In a mini bike pump's head, a 5 mm rubber ball shuts off the Schrader port when that port isn't in use, and this part gives the ball its seat and guides the pin that pushes it away. Depths count from the part's front, where a rubber gasket, 11.7 mm across in a pocket of that size, presses with at most 400 N: the carrier behind has its face at 2.7 mm, a recess 8.1 mm across (flared to 8.7 mm at its mouth) to 4.9 mm for a 5.5 x 1.5 mm O-ring, then a 5.8 mm hole, and the seated ball's centre lies at 8.0 mm. The pin is 1.6 mm thick with a 2.4 x 0.8 mm head next to the ball; it must slide freely, not fall out forwards, and let air at 8.3 bar pass it. Plan for 200,000 a year.

Acetal suits a small seat with a sliding pin, and it moulds along its axis with one core pin for seat and guide, so the sealing cone is round and has no seam.

The front is a disc, 11.5 mm across and 2.7 mm thick, that backs the gasket and rests on the carrier's face. Even with all 400 N on it, the contact carries 400 / 44 mm² = 9 MPa. Behind it a 5.88 mm stem presses into the 5.8 mm hole and carries the O-ring. The gasket also keeps it in.

The stem ends at 7 mm in a 90° cone with its apex at 4.5 mm, which puts the ball's centre at 8.0 mm. In the 3 mm throat three ribs leave 1.7 mm for the pin. They stop at 4.7 mm, just short of the pin's head, so it can't drop out, and about 3.3 mm² stays open between them for air.

The part in OpenSCAD (millimetres):

```openscad
// Selector seat.

$fn = 96;

SCHRADER = 7.7;
GASKET_WALL = 2;
NOSE_L = 2.7;
BALL_D = 5;  // the ball sits on a 90 degree cone
THROAT = 3;
INSERT_D = 5.8;
INSERT_L = 7;
INSERT_GLAND = 2.2;
SELECT_APEX = 4.5;
PUSH_D = 1.6;
FOOT_L = 0.8;
PRESS = 0.08;
SELECT_Z = SELECT_APEX + BALL_D / sqrt(2);
FOOT_Z = SELECT_Z - BALL_D / 2 - FOOT_L;

nose = SCHRADER / 2 + GASKET_WALL - 0.1;
r = (INSERT_D + PRESS) / 2;
throat = THROAT / 2;

// A profile of (radius, z), revolved about Z.
module turned(points) {
    rotate_extrude() polygon(points);
}

// A block on z = 0 whose sides lean in by taper degrees.
module tapered_block(size, height, taper) {
    inset = 2 * height * tan(taper);
    linear_extrude(height, scale = [1 - inset / size.x, 1 - inset / size.y])
        square(size, center = true);
}

module seat() {
    turned([
        [throat - 0.05, 0],
        [nose, 0],
        [nose, NOSE_L],
        [r + 0.04, NOSE_L],
        [r, NOSE_L + INSERT_GLAND],
        [r, INSERT_L - 0.3],
        [r - 0.15, INSERT_L],
        [INSERT_L - SELECT_APEX, INSERT_L],
        [throat, SELECT_APEX + throat]
    ]);
}

module ribs() {
    for (a = [0, 120, 240])
        rotate(a)
            translate([PUSH_D / 2 + 0.6, 0, 0])
                tapered_block([1.1, 0.9], FOOT_Z - 0.05, 0.5);  // ribs guide the pin and keep it in; the air passes between them
}

union() {
    seat();
    ribs();
}
```
